Body of a dry housing for flash electronics, open at both ends, at 3,800 m.

- Outside pressure 38 MPa.
- Two end caps. From each 120 mm shoulder the spigot is 91.8 mm in diameter for 15.5 mm, then 89.8 mm to its end at 38 mm. Two grooves with an 84.6 mm root, between 20 and 35.1 mm, hold O-rings of 3.5 mm cord.
- Each cap has three radial M5 threads, 9 mm from its shoulder.
- Contents: a chassis fixed to one cap, 87 mm across, reaching 486 mm beyond the spigot. Beyond it at least 60 mm must stay free for a coiled lead.
- Two rubber-lined clamps, 120 mm in bore, 466 mm apart.
- A zinc anode on one cap must protect this part too.
- O-rings must go in uncut.
- Two a year.

Clamps and caps fix the outside at 120 mm and the seal land at 90 mm, which leaves material, bore and length. The land is the weakest section: 2 × 38 × 60² / (60² − 45²) = 174 MPa. 6061-T6 yields at about 240, so it holds with a margin of 1.4. It's turned from thick tube and hard anodised.

Between the lands the bore is 88 mm, which passes the chassis with 0.5 mm all round. The land squeezes the 3.5 mm cords to 2.7 mm, or 23%.

The screw holes would shave the O-rings on their way in. I open the first 16.5 mm to 92 mm and lead down to the land over another 2.5 mm, so the rings, 84.6 + 2 × 3.5 = 91.6 mm across, clear the holes by 0.2 mm if the cap is held central. Nothing holds it so: the 89.8 mm spigot has 1.1 mm of play all round in the mouth until its tip meets the land, and by then the inner ring has passed the holes. It can rub on their inner edges, and sharp ones could cut it, so I round all six to 0.5 mm before the tube is anodised. The holes lie outside the seals and can't leak.

Their countersinks are cut after anodising. Each screw then touches bare metal and joins the tube to the cap and its anode.

Spigots, chassis and lead need 38 + 486 + 60 + 38 = 622 mm; I make it 630.

The model, in CadQuery:

```python
"""Flash tube."""

import math
import cadquery as cq

CLEARANCE = {3: 3.4, 4: 4.5, 5: 5.5, 6: 6.6, 8: 9, 10: 11}
COUNTERSINK = 2.24  # ISO 10642: head over thread
BREAK = 1
CAN_D, CAN_BORE, CAN_SEAL, CAN_MOUTH, CAN_MOUTH_L, CAN_LEAD, CAN_SEAL_L = 120, 88, 90, 92, 16.5, 2.5, 42
CAN_SCREW_SET = 9
CAN_SCREWS = 3
HOLE_ROUND = 0.5  # on the screw holes' inner edges, where an O-ring can rub on its way in
FLASH_L = 630


def turned(points):
    """A solid turned about Z from an outline of (radius, z) points."""
    return cq.Workplane("XZ").polyline(points).close().revolve(360, (0, 0, 0), (0, 1, 0))


def sunk_hole(bore, rim, depth):
    """A cutter for a hole with a 90 degree countersink, facing +X; bore and rim are radii."""
    return (
        turned([(0, -depth), (bore, -depth), (bore, bore - rim), (rim + 1, 1), (0, 1)])
        .rotate((0, 0, 0), (0, 0, 1), 45)
        .rotate((0, 0, 0), (0, 1, 0), 90)
    )


def countersunk_hole(d, depth):
    """A cutter for a countersunk screw's hole."""
    return sunk_hole(CLEARANCE[d] / 2, COUNTERSINK * d / 2, depth)


CAN_END = [(CAN_MOUTH / 2 + BREAK / 2, 0), (CAN_MOUTH / 2, BREAK / 2), (CAN_MOUTH / 2, CAN_MOUTH_L), (CAN_SEAL / 2, CAN_MOUTH_L + CAN_LEAD), (CAN_SEAL / 2, CAN_SEAL_L), (CAN_BORE / 2, CAN_SEAL_L + 1)]


def can_tube(length):
    tube = turned([(CAN_D / 2, 0), *CAN_END, *[(r, length - z) for r, z in CAN_END[::-1]], (CAN_D / 2, length)])
    hole = countersunk_hole(5, (CAN_D - CAN_BORE) / 2 + 1)
    for z, start in ((CAN_SCREW_SET, -90), (length - CAN_SCREW_SET, 90)):
        for k in range(CAN_SCREWS):
            tube = tube.cut(hole.translate((CAN_D / 2, 0, z)).rotate((0, 0, 0), (0, 0, 1), start + 360 * k / CAN_SCREWS))
    # the screw holes' edges in the mouths
    return (
        tube.edges()
        .filter(lambda e: e.geomType() not in ("LINE", "CIRCLE") and math.hypot(e.Center().x, e.Center().y) < CAN_MOUTH / 2)
        .fillet(HOLE_ROUND)
    )


result = can_tube(FLASH_L)
```
